- A gear pin in a small servo needs its free tip held in a nylon cover. This part goes between the two.
- Datum: the pin's axis, with Z = 0 at this part's lower end and Z up into the cover.
- The pin is hardened steel, 0.965 mm across. Its tip reaches Z 1.75, and it enters blind from below as the cover is lowered.
- A ball bearing 7 mm across has its axis 4.35 mm away, from Z 0.1 to 2.1.
- A steel pinion with a 1.5 mm end face turns just below Z 0 and may rub there.
- The cover's outer face is at Z 2.7.
- Side load on the tip: 80 N at stall.
- 50,000 a year; greased.

Straight in nylon, the pin would press with 80 / (0.965 × 1.5) = 55 MPa, which is too much for nylon that has taken up moisture. A brass sleeve 1.6 mm across brings this down to about 32 MPa. It cannot be much wider, because the bearing's rim is 0.85 mm from the pin's axis.

Free-cutting brass C360 is turned from rod, and it also gives the pinion a sound face to rub on. The length is 1.9 mm, so the pin's tip stays inside.

The bore is 1.0 mm, which leaves the pin 0.035 mm of play. A 0.15 mm countersink at the lower end catches the tip during blind assembly. A 0.15 mm chamfer on the upper outside edge starts the sleeve in its hole.

CAD program (build123d, mm):

```python
"""Long pin socket."""

from build123d import *

LEAD_IN = 0.15
LONG_PIN_BORE = 1
SOCKET_D = 1.6
SOCKET_L = 1.9
UP = (Align.CENTER, Align.CENTER, Align.MIN)
DOWN = (Align.CENTER, Align.CENTER, Align.MAX)


def lead_in(d, z, way, places, size=LEAD_IN):
    """Chamfers the mouths of holes that run from height z up (way 1) or down (-1)."""
    with BuildPart() as cones:
        with Locations(*[(x, y, z) for x, y in places]):
            if way > 0:
                Cone(d / 2 + size, d / 2, size, align=UP)
            else:
                Cone(d / 2, d / 2 + size, size, align=DOWN)
    return cones.part


bore = LONG_PIN_BORE

with BuildPart() as socket:
    Cylinder(SOCKET_D / 2, SOCKET_L, align=UP)
    chamfer(socket.edges().filter_by(GeomType.CIRCLE).sort_by(Axis.Z)[-1], LEAD_IN)
    Cylinder(bore / 2, SOCKET_L, align=UP, mode=Mode.SUBTRACT)
    add(lead_in(bore, 0, 1, [(0, 0)]), mode=Mode.SUBTRACT)

result = socket.part
```
